This saddle, 120 a year, carries a 7 kg driving head along a covered beam. The rail's seat stands upright: heights run level from it, widths up and down from its middle, in mm.

- Two carriages, 34 wide, 64 between centres, tops at 28; M4 threads 26 x 26 in each.
- Toothed belt, 10 wide, mid-height 39.5, both strands' backs 17.1 out, pull 119 N. A toothed clamp presses one strand outward; two M4 screws, 18 apart, 5 out.
- The beam's walls are 92 apart inside and end at height 60. Screw ports along them leave only 81 at heights 29.5 to 37.5. A fixed cover, 80 wide, fills heights 60 to 67.
- Head: seat at 80, four M5 screws, 40 along by 100 across. The bit is pushed up with 37 N, 136 beyond the seat.
- Home flag: two M4 screws, 18 apart, 26 out opposite the clamp, face at 16.
- End buffers, 10 in diameter, 34.5 out at height 23, 708 between faces. Travel 600, at least 1 spare at each end.

The head must be held from outside a cover that never moves, so two ears pass through the 6 mm slits beside it. There they are 4 mm thick, with 1 mm free on each side; past the ends of the beam's walls they widen outward to 14 mm for the M5 threads. The bit's push, 37 N x 155 mm, becomes 67 N in each ear, 86 mm apart, on a section of 86 x 4 mm.

A 6 mm floor lies on the carriages. Its screws are countersunk because the belt's edge passes 0.5 mm above. One side of the belt's channel steps in to 17.1 as a jaw; the other stays 4 mm clear of the returning strand. The sides reach down to 16 beside the carriages, where the buffers strike them. A length of 104 mm leaves 2 mm at each end.

It is milled from 6061-T6 bar, tumbled and anodised. Every step opens toward the front or the back, so two set-ups reach them all.

The model, in build123d:

```python
"""X saddle, drawn lying on its back: z is the height from the rail's seat, y the width. Its two ears reach out through the slits on both sides of the cover."""

import math
from collections import namedtuple
from itertools import groupby
from build123d import *

UP = (0, 0, 1)
DOWN = (0, 0, -1)
BOTH = (-1, 1)
PITCH = {3: 0.5, 4: 0.7, 5: 0.8, 6: 1, 8: 1.25, 10: 1.5, 12: 1.75}
CLEARANCE = {3: 3.4, 4: 4.5, 5: 5.5, 6: 6.6, 8: 9}
COUNTERSINK = 2.24  # ISO 10642: head over thread
CLAMP_L = 30
CLAMP_SCREW_Y = 5
CLAMP_HOLES = 18
JAW_Y = 17.1  # the face that backs the belt
Guide = namedtuple("Guide", "w h waist pitch screw sink top gap block_w block_l steel_l along across deep")
SIZE_15 = Guide(15, 15, 11, 60, 4, 5.3, 28, 4.3, 34, 61.4, 39.4, 26, 26, 5)
BEAM_H = 100
BEAM_WALL = 4
BEAM_FRONT = 60
SADDLE_L, SADDLE_W, SADDLE_LEG, SADDLE_FLOOR, SADDLE_SIDE, BLOCK_SPAN, FLAG_Y = 104, 78, 16, 34, 43, 64, -26
X_EAR_L, X_EAR, X_EAR_TOP, X_EAR_HOLES = 86, (41, 55), 80, (40, 100)
Bore = namedtuple("Bore", "at way d depth thread blind head sunk cone reamed", defaults=(0, False, 0, 0, 0, False))  # thread: its pitch


def drilled(d, depth, way, points, **more):
    """Holes that start at the points and run the given way."""
    return [Bore(tuple(p), way, d, depth, **more) for p in points]


def tapped(m, depth, way, points, **more):
    return drilled(m, depth, way, points, thread=PITCH[m], **more)


def countersunk(m, depth, way, points):
    return drilled(CLEARANCE[m], depth, way, points, cone=COUNTERSINK * m)


def grid(along, across, z, x=0, y=0):
    """The corners of a rectangle; two points if one side is 0."""
    return sorted({(x + i * along / 2, y + j * across / 2, z) for i in BOTH for j in BOTH})


def mouth(hole):
    return Plane(hole.at, z_dir=-Vector(hole.way)).location


def drill(table):
    """Cuts a table of holes into the part being built."""
    for _, alike in groupby((h for group in table.values() for h in group), key=lambda h: h[1:]):
        alike = list(alike)
        h = alike[0]
        below = dict(align=(Align.CENTER, Align.CENTER, Align.MAX), mode=Mode.SUBTRACT)
        with Locations(*map(mouth, alike)):
            Cylinder(h.d / 2, h.depth, **below)
            if h.thread and h.blind:
                Cylinder((h.d - h.thread) / 2, h.depth + 2 * h.thread, **below)
            if h.sunk:
                Cylinder(h.head / 2, h.sunk, **below)
            if h.cone:
                Cone(h.d / 2, h.cone / 2, (h.cone - h.d) / 2, **below)


def span(size, middle=0):
    return middle - size / 2, middle + size / 2


def block(x, y, z, mode=Mode.ADD):
    """A box between two values on each axis."""
    with Locations((sum(x) / 2, sum(y) / 2, sum(z) / 2)):
        Box(abs(x[1] - x[0]), abs(y[1] - y[0]), abs(z[1] - z[0]), mode=mode)


def corners(sketch, points):
    return [v for v in sketch.vertices() if any(math.dist((v.X, v.Y), p) < 0.01 for p in points)]


SADDLE_HOLES = {
    "blocks": countersunk(4, SADDLE_FLOOR - SIZE_15.top, DOWN, [p for s in BOTH for p in grid(SIZE_15.along, SIZE_15.across, SADDLE_FLOOR, s * BLOCK_SPAN / 2)]),
    "clamp": tapped(4, SADDLE_FLOOR - SIZE_15.top, UP, grid(CLAMP_HOLES, 0, SIZE_15.top, y=CLAMP_SCREW_Y)),
    "flag": tapped(4, 9, UP, grid(CLAMP_HOLES, 0, SADDLE_LEG, y=FLAG_Y), blind=True),
}


def saddle_body():
    """The body without its ears: a recess for the carriages, and a belt channel with the jaw in one side."""
    channel, jaw, ramp = 21, CLAMP_L / 2 - 2, 8
    block(span(SADDLE_L), span(SADDLE_W), (SADDLE_LEG, SADDLE_SIDE))
    block(span(SADDLE_L), span(SIZE_15.block_w + 0.2), (SADDLE_LEG, SIZE_15.top), Mode.SUBTRACT)
    with BuildSketch(Plane.XY.offset(SADDLE_FLOOR)) as way:
        Rectangle(SADDLE_L, 2 * channel)
        Polygon((-jaw, JAW_Y), (jaw, JAW_Y), (jaw + ramp, channel), (-jaw - ramp, channel), align=None, mode=Mode.SUBTRACT)
        fillet(corners(way, [(s * (jaw + ramp), channel) for s in BOTH]), 9)
    extrude(way.sketch, amount=SADDLE_SIDE - SADDLE_FLOOR, mode=Mode.SUBTRACT)


X_SADDLE_HOLES = SADDLE_HOLES | {"head": tapped(5, 12, DOWN, grid(*X_EAR_HOLES, X_EAR_TOP), blind=True)}

stem = (X_EAR[0], BEAM_H / 2 - BEAM_WALL - 1)
with BuildPart() as saddle:
    saddle_body()
    for s in BOTH:
        block(span(SADDLE_L), (s * 31, s * SADDLE_W / 2), (SADDLE_SIDE, BEAM_FRONT - 2))
        block(span(SADDLE_L), (s * 31, s * stem[1]), (BEAM_FRONT - 10, BEAM_FRONT - 2))
        block(span(X_EAR_L), (s * stem[0], s * stem[1]), (BEAM_FRONT - 2, X_EAR_TOP))
        block(span(X_EAR_L), (s * X_EAR[0], s * X_EAR[1]), (BEAM_FRONT + 1, X_EAR_TOP))
    drill(X_SADDLE_HOLES)

result = saddle.part
```
